The lower end of a gas strut that holds up a tool box lid needs an anchor on the box's steel end wall, two per box and 3,000 a year. From the centre of the strut's 10 mm ball, the wall's inner face is 43.5 mm outboard and a ledge's underside 10.5 mm above, joined to the wall by a bend of 1.5 mm inside radius; the ball's M8 stud has its shoulder 13 mm outboard and 14 mm of thread, and its nut, 13 mm across flats and 9.2 mm high, must be reached from below. Allow 150 N, nearly level and parallel to the wall.

A U standing off the wall leaves room behind its web for the nut and spreads the load over two legs. It is laser cut from 3.04 mm DC01, folded, tumbled and welded to the wall.

The web's face sits on the stud's shoulder, so the legs are 43.5 - 13 = 30.5 mm deep. The U is 46 mm wide, which leaves 40 mm between the legs for a spanner, and it is open below. The strut's 150 N at 43.5 mm from the wall is 6.5 N·m; across legs 43 mm apart, that is about 150 N of push and pull, which is little for 3 mm steel. The legs' sideways bending weighs more: 75 N on each, at up to 30.5 mm, is 2.3 N·m, and on a section 20 mm high and 3.04 mm thick that makes 74 MPa. Soft DC01 may yield at 140 MPa, so the legs hold with a margin of nearly two.

It is 20 mm high, so its top stays 0.5 mm under the ledge. The corners at the leg ends are rounded to 1.5 mm to clear the bend there. The stud hole is 8.5 mm.

CAD program (FreeCAD, mm):

```python
"""Strut mount. The origin is on the web's face at the stud's axis, 13 mm outboard of the ball's centre; +X runs to the wall and +Z is up."""

import FreeCAD as App
import Part
from FreeCAD import Vector

T, BEND_R = 1.52, 1.5  # 16 gauge, and its inside radius
BRACKET_T = 3.04
LENGTH = 700
STRUT_X = 305
BALL_OUT = 13
STUD_HOLE = 8.5
MOUNT_W, MOUNT_H = 46, 20

x = LENGTH / 2 - T - STRUT_X - BALL_OUT


def rounded_block(x_min, width, radius):
    """A block from x_min to x, with its upright edges at x_min rounded."""
    block = Part.makeBox(x - x_min, width, MOUNT_H, Vector(x_min, -width / 2, -MOUNT_H / 2))
    corners = [
        e for e in block.Edges
        if e.BoundBox.XMax < x_min + 0.01 and e.BoundBox.ZLength > 0.01
    ]
    return block.makeFillet(radius, corners)


inside = rounded_block(BRACKET_T, MOUNT_W - 2 * BRACKET_T, BRACKET_T)
stud_hole = Part.makeCylinder(STUD_HOLE / 2, 2 * x, Vector(-x, 0, 0), Vector(1, 0, 0))

mount = rounded_block(0, MOUNT_W, 2 * BRACKET_T).cut(inside)
end_edges = [
    e for e in mount.Edges
    if e.BoundBox.XMin > x - 0.01 and e.BoundBox.YLength > 0.01
]
mount = mount.makeFillet(BEND_R, end_edges)  # clears the bend under the ledge
mount = mount.cut(stud_hole)

result = mount
Part.show(result)
```
